The customer's power plug locks onto this barrel on a servo motor. z = 0 is the elbow's front face, positive into the elbow; angles are seen along the axis, with 90° at the top.

- Elbow: bore 42 mm, with 11 mm of depth for this part; no screws fit there.
- Contact insert: at most 36.3 mm across, passing through from z = 11 to -11. Its key at 90° is 3.8 mm wide and 2.7 mm long, from z = 11 forward.
- Plug: slides over a 49 mm diameter that ends at z = -17. Its three pegs need right-hand grooves 4.15 wide along the axis (4.0 square across) and 1.8 deep, lead 42 mm, ending at 30°, 150° and 270° with their centres at z = -5.1.
- Plug keys have fully rounded tips and need room 6 mm long, out to radius 20: one 6 mm wide at 90°, four 3 mm wide at 190°, 235°, 305° and 350°.
- A 200 N cable pull must neither loosen nor unlock it.
- Oil, coolant, frequent mating; 3,000 a year.

The pegs rub in their grooves at every mating, so I want metal that cuts cleanly and wears well: C360 brass tube, turned, milled for its three grooves, seats and keys, then nickel plated. The grooves end blind after a third of a turn, which leaves a lathe tool no run-out.

The rear spigot is 42.08 mm across, a press fit of 0.08 mm over 11 mm, so no screws are needed; it should hold well over 1 kN against a 200 N pull. A shoulder at z = 0 stops it on the elbow. The bore is 36.5 mm, a loose fit on the insert, with a slot 4 mm wide and 3 mm deep for its key.

A ramp alone could be pulled back open. So each groove runs on into a seat 4.5 mm wide that falls back toward the mouth by 0.5 mm over 9 mm, and a pull on the cable keeps the peg there.

The keyways end at z = -11, ahead of the seats, so the two never thin the same wall. Where a groove crosses a keyway 2.7 mm of brass remains.

CAD program (FreeCAD, mm):

```python
"""Power barrel. The plated bayonet end that the cable's plug locks on."""

from math import cos, radians, sin, tan
import FreeCAD as App
import Part
from FreeCAD import Vector

LEAD_IN = 0.5
BARREL_GRIP = 0.08
BARREL_D, BARREL_L = 49, 17
KEYWAYS, KEYWAY_R, KEYWAY_L = ((90, 6), (190, 3), (235, 3), (305, 3), (350, 3)), 20, 6  # angle and width: the plug enters one way only
BAYONET_STARTS, BAYONET_LEAD, BAYONET_W, BAYONET_DEPTH, BAYONET_END, BAYONET_TURN = 3, 42, 4.15, 1.8, 14, 30
LOCK_L, LOCK_W, LOCK_DEPTH, LOCK_TURN, LOCK_FALL = 9, 4.5, 2.7, 11, 3  # past each ramp's crest a seat falls back toward the mouth, so that a pull keeps the plug locked
SEAT_D = 42
BARREL_SPIGOT = 11
INSERT_HOLE = 36.5
INSERT_KEY = (4, 3)

ORIGIN, AXIS = Vector(0, 0, 0), Vector(0, 0, 1)


def polar(radius, angle):
    return radius * cos(radians(angle)), radius * sin(radians(angle))


def lean(height, angle):
    """What a face gives way over that height at that draft."""
    return height * tan(radians(angle))


BARREL_SEAT_R = (SEAT_D + BARREL_GRIP) / 2
BARREL_OUTSIDE = [(BARREL_SEAT_R - LEAD_IN, BARREL_SPIGOT), (BARREL_SEAT_R, BARREL_SPIGOT - 1), (BARREL_SEAT_R, 0), (BARREL_D / 2 - LEAD_IN, 0), (BARREL_D / 2, -LEAD_IN)]
BARREL_MOUTH = [(BARREL_D / 2 - 1, -BARREL_L), (BARREL_D / 2, 1 - BARREL_L)]
LOCK_ANGLES = [BAYONET_TURN + 360 * (BAYONET_END / BAYONET_LEAD + k / BAYONET_STARTS) + LOCK_TURN for k in range(BAYONET_STARTS)]
LOCK_Z = BAYONET_END - BARREL_L - BAYONET_W / 2 - lean(LOCK_L / 2, LOCK_FALL)


def turned(points, seam):
    """The solid revolved from a half section of (radius, height) points, with its seam at that angle."""
    corners = [Vector(x, 0, z) for x, z in points]
    face = Part.Face(Part.makePolygon(corners + corners[:1]))
    return face.revolve(ORIGIN, AXIS, 360).rotated(ORIGIN, AXIS, seam)


def slot(length, width, height):
    """A round-ended bar along x, with that length between the centres of its ends."""
    x, y = length / 2, width / 2
    wire = Part.Wire([
        Part.LineSegment(Vector(-x, -y, 0), Vector(x, -y, 0)).toShape(),
        Part.Arc(Vector(x, -y, 0), Vector(x + y, 0, 0), Vector(x, y, 0)).toShape(),
        Part.LineSegment(Vector(x, y, 0), Vector(-x, y, 0)).toShape(),
        Part.Arc(Vector(-x, y, 0), Vector(-x - y, 0, 0), Vector(-x, -y, 0)).toShape(),
    ])
    return Part.Face(wire).extrude(Vector(0, 0, height))


r, start = BARREL_D / 2, -BARREL_L - BAYONET_W
helix = Part.makeHelix(BAYONET_LEAD, BAYONET_END, r)
profile = Part.makePolygon([
    Vector(r - BAYONET_DEPTH, 0, 0),
    Vector(r + BAYONET_DEPTH, 0, 0),
    Vector(r + BAYONET_DEPTH, 0, BAYONET_W),
    Vector(r - BAYONET_DEPTH, 0, BAYONET_W),
    Vector(r - BAYONET_DEPTH, 0, 0),
])
groove = Part.Wire(helix).makePipeShell([profile], True, True)
groove.translate(Vector(0, 0, start))

# each seam falls where a key or a groove cuts it away at the chamfers
bore = INSERT_HOLE / 2
spigot = turned([(0, BARREL_SPIGOT), *BARREL_OUTSIDE[:3], (0, 0)], 90)
flange = turned([(0, 0), *BARREL_OUTSIDE[3:], *BARREL_MOUTH[::-1], (0, -BARREL_L)], BAYONET_TURN + 30)
hole = turned([(0, BARREL_SPIGOT), (bore + LEAD_IN, BARREL_SPIGOT), (bore, BARREL_SPIGOT - LEAD_IN),
               (bore, 1 - BARREL_L), (bore + 1, -BARREL_L), (0, -BARREL_L)], 90)
barrel = flange.fuse(spigot).removeSplitter().cut(hole)

barrel = barrel.cut([groove.rotated(ORIGIN, AXIS, BAYONET_TURN + 360 * k / BAYONET_STARTS) for k in range(BAYONET_STARTS)])

seat = slot(LOCK_L, LOCK_W, LOCK_DEPTH)
seat.Placement = App.Placement(
    Vector(r - LOCK_DEPTH, 0, LOCK_Z),
    App.Rotation(Vector(1, 1, 1), 120) * App.Rotation(AXIS, -LOCK_FALL),  # x along the rim, z outward
)
for angle in LOCK_ANGLES:
    barrel = barrel.cut(seat.rotated(ORIGIN, AXIS, angle))

barrel = barrel.cut(Part.makeBox(INSERT_KEY[0], SEAT_D / 2, 2 * INSERT_KEY[1],
                                 Vector(-INSERT_KEY[0] / 2, SEAT_D / 4, BARREL_SPIGOT - INSERT_KEY[1])))

for angle, width in KEYWAYS:
    keyway = slot(width, width, KEYWAY_L)
    keyway.Placement = App.Placement(Vector(*polar(KEYWAY_R - width, angle), -BARREL_L), App.Rotation(AXIS, angle))
    barrel = barrel.cut(keyway)

result = barrel
Part.show(result)
```
